- Foot of a floor-standing column that carries one end of an overhead gantry beam. The column is levelled on this part.
- Datum: the column's vertical axis. x runs along the beam, y across it.
- Below and through it: four M24 studs at x ±295, y ±410, each with a nut and a 44 mm washer above and below. The column may tilt slightly on them during levelling.
- On top: a hollow foot of 8 mm steel walls, 500 (x) by 700 (y) outside, joined all round.
- The column is stress relieved as a whole, so its hollow must stay open to the air.
- Worst load: about 36 kN at one stud, when a head hits the beam's end stop.
- Indoors, with coolant mist. 24 a year.

The load has to pass from the foot's corner to a stud 75 mm away, so bending at that corner sets the thickness. A section across the corner is about 296 mm wide. At 25 mm thick its modulus is 296 x 25² / 6 = 30,800 mm³, and 36 kN x 75 mm gives 88 MPa. That is comfortable for S235.

The outline is 680 x 920, which leaves 45 and 50 mm of plate outside the stud centres. The stud holes are 28 mm, so the plate can tilt and shift on M24 studs, and the washers still cover them.

A 400 x 600 window keeps the column's hollow open and saves 47 kg. It leaves a ledge about 42 mm wide inside the foot's walls for the joint.

Everything is a plain through cut, so one laser program makes the part. The outer edges, which stay exposed, are broken by 0.4 mm.

The part in OpenSCAD (millimetres):

```openscad
// Base plate.

$fn = 96;

EDGE_BREAK = 0.4;  // on the plate's outer edges, top and bottom

BASE_W = 680;
BASE_D = 920;
BASE_T = 25;
BASE_R = 25;
BASE_WINDOW = [400, 600];
STUD_X = 295;
STUD_Y = 410;
STUD_HOLE = 28;

eps = 0.01;

module corners(x, y) {
    for (sx = [-x, x], sy = [-y, y])
        translate([sx, sy]) children();
}

module rounded_rectangle(w, d, r) {
    hull()
        corners(w / 2 - r, d / 2 - r) circle(r);
}

// The outline is chamfered on both faces.
module blank() {
    hull() {
        translate([0, 0, EDGE_BREAK])
            linear_extrude(BASE_T - 2 * EDGE_BREAK)
                rounded_rectangle(BASE_W, BASE_D, BASE_R);
        linear_extrude(BASE_T)
            rounded_rectangle(BASE_W - 2 * EDGE_BREAK, BASE_D - 2 * EDGE_BREAK,
                              BASE_R - EDGE_BREAK);
    }
}

difference() {
    blank();
    translate([0, 0, -eps])
        linear_extrude(BASE_T + 2 * eps) {
            rounded_rectangle(BASE_WINDOW[0], BASE_WINDOW[1], 2 * BASE_R);
            corners(STUD_X, STUD_Y) circle(STUD_HOLE / 2);
        }
}
```
